A harness connector has to be carried beside the lever of a robot's upper arm, under its gear case.

Coordinates in mm: x rearward from the elbow axis, y from the arm's middle plane, z up from the elbow axis.
- Lever: flat side at y −67, with M8 threads at x 190 and 220, z 96
- Gear case above: at z 116 beside the lever, rising outward so that it clears the connector
- Connector: 160 long, 58 wide, 50 high; middle at x 215, y −153; foot at z 70, with two M6 threads 50 apart along x, screwed from below
- Nothing may stand out past y −185, where another unit swings by
- Connector and leads weigh 1.5 kg; shocks of 5 g
- Oil splash; 400 a year

An upright against the lever and a shelf under the connector make an L, which is one laser-cut blank and one bend. At 400 a year that needs no tool of its own.

The sheet is 4 mm S355 and 78 mm wide. A 5 g shock on 1.5 kg is 74 N, acting about 82 mm out from the upright. That bends the sheet with 6 N m, or 29 MPa.

The upright ends at z 114, just under the gear case. Its two 9 mm holes lie well above the bend, whose inner radius is 8, so the screw heads sit flat.

The shelf reaches to y −167. That takes in the connector's screws at −153, while the connector itself overhangs the shelf on three sides. Two 6.6 mm holes let those screws in from below. Paint keeps the oil and water off.

The part in OpenSCAD (millimetres):

```openscad
// Cable guide.

$fn = 96;
eps = 0.01;

BRACKET = 4;
BEND_RADIUS = 8;
CLEAR_6 = 6.6;
CLEAR_8 = 9;
PIVOT_OUT = 67;
CABLE_GUIDE_PROFILE = [[-100, 0], [0, 0], [0, 48]];  // y from the lever's side, z from its shelf
CABLE_GUIDE_X = [176, 254];
CABLE_GUIDE_Z = 66;
CABLE_GUIDE_SCREWS = [[190, 96], [220, 96]];
JUNCTION_AT = [215, -153];
PLUG_SCREW_SPAN = 50;

function arc(r, at, from, to, steps = 24) =
    [for (i = [0:steps]) let (a = from + (to - from) * i / steps) at + r * [cos(a), sin(a)]];

// The section of a bent sheet that lies left of the profile's direction.
module folded(profile) {
    outer = BEND_RADIUS + BRACKET;
    bend = profile[1] + [-outer, outer];
    polygon(concat(
        [profile[0]],
        arc(outer, bend, -90, 0),
        [profile[2], profile[2] - [BRACKET, 0]],
        arc(BEND_RADIUS, bend, 0, -90),
        [profile[0] + [0, BRACKET]]
    ));
}

difference() {
    translate([CABLE_GUIDE_X[0], -PIVOT_OUT, CABLE_GUIDE_Z])
        rotate([90, 0, 90])
            linear_extrude(CABLE_GUIDE_X[1] - CABLE_GUIDE_X[0])
                folded(CABLE_GUIDE_PROFILE);

    for (p = CABLE_GUIDE_SCREWS)
        translate([p[0], -PIVOT_OUT + eps, p[1]])
            rotate([90, 0, 0])
                cylinder(d = CLEAR_8, h = BRACKET + 2 * eps);

    for (side = [-1, 1])
        translate([JUNCTION_AT[0] + side * PLUG_SCREW_SPAN / 2, JUNCTION_AT[1], CABLE_GUIDE_Z - eps])
            cylinder(d = CLEAR_6, h = BRACKET + 2 * eps);
}
```
